The lid closes the top of a gas-filled crawler hull, and it carries the electronics below and a camera lift above. Datum: middle of its underside, x forward.

- Hull top: 190 × 63 mm with a 177 × 27 mm opening. A 1.5 mm O-ring lies in the hull's groove round it. M3 threads at (78, ±21), (14, ±21), (−50, ±21), (−66, ±19.5).
- Circuit board, 152 × 25 mm, M2.5 holes at (−72, −8), (−24, 8), (24, −8), (72, 8). Hot parts at x = −42, −11 and 42 need a heat path through 1.75 mm pads; a power resistor bolts on at (82.2, −4.8).
- Lift: M4 screws at (−74.5, ±18.5) and (64.5, ±18.5), reaching 6.2 mm in. A knock puts 40 N m on them.
- Inside pressure 1.7 bar: 950 N.
- Must pass a 100 mm pipe centred 29.5 mm below the datum.
- Sewage outside. 150 a year.

The pipe decides the outline. At 12 mm thick, a square edge would reach √(31.5² + 41.5²) = 52 mm from the pipe's centre and jam. I slope the top edges at 30 degrees over 8 mm, and the furthest corner comes to 48.5 mm.

The 12 mm leave room for the lift's M4 threads. They are 7.5 mm deep and blind, so no screw opens a path for water. A knock pulls each of the front two with 40/0.139/2 = 144 N. The M3 screws sink in counterbores with 7 mm left under their heads, and carry 120 N each from the gas.

The underside stays flat where the O-ring presses. Inside the opening I mill a 1.5 mm recess, which squeezes the 1.75 mm pads, and leave four bosses for the board. The middle two are 5.5 mm wide. Free-cutting brass mills quickly, spreads the heat and takes nickel plating against sewage.

CAD program (CadQuery, mm):

```python
"""Lid."""

import math
import cadquery as cq

PITCH = {1.6: 0.35, 2: 0.4, 2.5: 0.45, 3: 0.5, 4: 0.7, 5: 0.8, 6: 1, 10: 1}  # M10 is a fine thread
CLEAR = {1.6: 1.8, 2: 2.2, 2.5: 2.7, 3: 3.2, 4: 4.5, 5: 5.5, 6: 6.6}
CAP_HEAD = {1.6: (3, 1.5), 2: (3.8, 1.5), 2.5: (4.5, 2), 3: (5.5, 2.5), 4: (7, 3), 5: (8.5, 4), 6: (10, 5)}  # ISO 4762: head, key
POINT = math.tan(math.radians(20))  # of a 140 degree drill
BODY_L, HOUSING_W, PLATE_T = 190, 51, 6
BODY_W = HOUSING_W + 2 * PLATE_T
CORNER = 5
CAVITY_W = 27
LID_T, LID_BEVEL, LID_SLOPE, LID_SEAT = 12, 8, 30, 7
LID_SCREWS = [(x, s * y) for x, y in ((78, 21), (14, 21), (-50, 21), (-66, 19.5)) for s in (-1, 1)]
MAIN_BOARD = (152, 25, 1.6)
MAIN_BOARD_SCREWS = [(-72, -8), (-24, 8), (24, -8), (72, 8)]
BOARD_BOSS_W = 5.5  # the lid's two middle bosses stay clear of the copper on the board's back
RESISTOR_WIRES = (72, 0)
PAD = (18, 22, 1.5)
RESISTOR_X = 82.2
RESISTOR_HOLE = -4.8
BASE_SCREWS = [(x, y) for x in (-74.5, 64.5) for y in (-18.5, 18.5)]


def from_below(points):
    return [cq.Location((x, y, 0), (180, 0, 0)) for x, y in points]


def from_above(points):
    return [cq.Location((x, y, LID_T)) for x, y in points]


def bore(part, places, *steps):
    """Cuts a round hole at each place: steps are (diameter, depth) from the mouth inward."""
    points = [(0, 0), *[(d / 2, -depth) for d, depth in steps]]
    if points[-1][0] > 0:
        points.append((0, points[-1][1]))
    cutter = cq.Workplane("XZ").polyline(points).close().revolve(360, (0, 0, 0), (0, 1, 0)).val()
    for place in places:
        part = part.cut(cq.Workplane(obj=cutter.moved(place)))
    return part


def tap(part, places, m, depth):
    """A blind thread, drilled two pitches deeper."""
    core, deep = m - PITCH[m], depth + 2 * PITCH[m]
    return bore(part, places, (m, 0), (m, depth), (core, depth), (core, deep), (0, deep + POINT * core / 2))


def counterbore(part, places, m, sunk, depth):
    wide = math.ceil(2 * CAP_HEAD[m][0] + 0.7) / 2
    return bore(part, places, (wide, 0), (wide, sunk), (CLEAR[m], sunk), (CLEAR[m], depth))


def lid_outline(inset=0.0):
    x, y, c = BODY_L / 2 - inset, BODY_W / 2 - inset, CORNER - inset * (2 - math.sqrt(2))
    return [(x, c - y), (x, y - c), (x - c, y), (c - x, y), (-x, y - c), (-x, c - y), (c - x, -y), (x - c, -y)]


wall = LID_T - LID_BEVEL * math.tan(math.radians(LID_SLOPE))
lid = cq.Workplane("XY").polyline(lid_outline()).close().extrude(wall)
bevel = (
    cq.Workplane("XY", origin=(0, 0, wall))
    .polyline(lid_outline())
    .close()
    .workplane(offset=LID_T - wall)
    .polyline(lid_outline(LID_BEVEL))
    .close()
    .loft(ruled=True)
)
lid = lid.union(bevel)

# behind the main board
middle_bosses = (
    cq.Workplane("XY")
    .pushPoints([(x, y + math.copysign(4, y)) for x, y in MAIN_BOARD_SCREWS[1:3]])
    .slot2D(8 + BOARD_BOSS_W, BOARD_BOSS_W, 90)
    .extrude(PAD[2])
)
end_bosses = (
    cq.Workplane("XY")
    .pushPoints([(x + math.copysign(4, x), y + math.copysign(4, y)) for x, y in MAIN_BOARD_SCREWS[::3]])
    .rect(15, 15)
    .extrude(PAD[2])
    .edges("|Z")
    .fillet(3.4)
)
room = (
    cq.Workplane("XY")
    .rect(MAIN_BOARD[0] + 1, CAVITY_W)
    .extrude(PAD[2])
    .cut(middle_bosses)
    .cut(end_bosses)
    .edges("|Z")
    .filter(lambda e: abs(e.Center().y) > CAVITY_W / 2 - 0.01 or abs(e.Center().x) > MAIN_BOARD[0] / 2)
    .fillet(3.2)
)
lid = lid.cut(room)

lid = bore(lid, from_below([RESISTOR_WIRES]), (6, 0), (6, PAD[2] + 1))  # clears the soldered ends of the resistor's wires
lid = tap(lid, from_below(MAIN_BOARD_SCREWS), 2.5, 5.2)
lid = tap(lid, from_below([(RESISTOR_X, RESISTOR_HOLE)]), 3, 6)
lid = counterbore(lid, from_above(LID_SCREWS), 3, LID_T - LID_SEAT, LID_T)
lid = tap(lid, from_above(BASE_SCREWS), 4, 7.5)

result = lid
```
